An aluminium capacitor can needs an insulating skin, because it floats at up to 450 V beside earthed metal. Heights count from the underside of the can's floor.

The can is 76.2 mm across and 142 mm high, with edge radii of 2 mm below and 2.4 mm above. A shallow groove runs round it at 132.8 mm. Its rim is open at 66 mm. A 72 mm insulating disc, 0.5 mm thick, lies under the floor, and your part must hold it there. A 58 mm soft pad has to reach that disc from below.

Earthed metal stands 39 mm from the axis beside the rim, and lies under a 76 mm pad, 0.9 mm thick, at the bottom. Keep 8 mm of creepage and pass 2.5 kV. The finished case may be 77.4 mm across. Both ends carry 1,250 N in 85 °C air. We need 3,000 a year.

Shrink tube suits a can with a groove and two rounded ends: one cut length of PVC follows them all, with no seam. It must be a grade rated above the 85 °C air.

The wall is 0.35 mm, which brings the case to 76.9 mm. That is thin enough to let heat through.

The laps decide the creepage. At the top, ending level with the 66 mm rim would leave only 39 - 33 = 6 mm to the earthed metal. I carry the lap in to a 62 mm opening, so the path runs 2 mm inward and 8 mm back out, 10 mm in all.

The same opening at the bottom covers the disc's edge by 5 mm and holds it, and still lets the 58 mm pad through. From the disc's edge the path is 5 mm in and 7 mm out to the edge of the lower pad.

CAD program (build123d, mm):

```python
"""Sleeve."""

from build123d import *

CASE_D, CASE_L = 76.9, 143.2  # standard case, over the sleeve
SLEEVE_T, SLEEVE_OPEN_D = 0.35, 62  # laps far enough over both ends for 10 of creepage from can to earthed metal
DISC_T = 0.5
FLOOR_R, RIM_R = 2, 2.4
GROOVE_DROP, GROOVE_V, GROOVE_R = 9.2, 2.2, 1.6  # 90 degree groove
CAN_D, CAN_H = CASE_D - 2 * SLEEVE_T, CASE_L - 2 * SLEEVE_T - DISC_T
GROOVE_Z = CAN_H - GROOVE_DROP


def can_outline(foot=0):
    """The closed can seen from the side, from that height up."""
    with BuildSketch() as outline:
        with Locations((0, foot)):
            Rectangle(CAN_D, CAN_H - foot, align=(Align.CENTER, Align.MIN))
        with Locations((-CAN_D / 2, GROOVE_Z), (CAN_D / 2, GROOVE_Z)):
            RegularPolygon(GROOVE_V, 4, mode=Mode.SUBTRACT)
        fillet(outline.vertices().filter_by_position(Axis.Y, CAN_H / 2, CAN_H - RIM_R), GROOVE_R)
        fillet(outline.vertices().group_by(Axis.Y)[-1], RIM_R)
        fillet(outline.vertices().group_by(Axis.Y)[0], FLOOR_R)
    return outline.sketch


def skin(outside, inside, top_d, foot_d=0):
    """The round shell between two outlines, with an opening at the top and, if given, at the foot."""
    with BuildPart() as shell:
        with BuildSketch(Plane.XZ):
            add(outside)
            add(inside, mode=Mode.SUBTRACT)
            with Locations((0, CAN_H)):
                Rectangle(top_d, CAN_H, mode=Mode.SUBTRACT)
            if foot_d:
                Rectangle(foot_d, CAN_H, mode=Mode.SUBTRACT)
            split(bisect_by=Plane.YZ)
        revolve(axis=Axis.Z)
    return shell.part


outline = can_outline(-DISC_T)

result = skin(offset(outline, SLEEVE_T), outline, SLEEVE_OPEN_D, SLEEVE_OPEN_D)
```
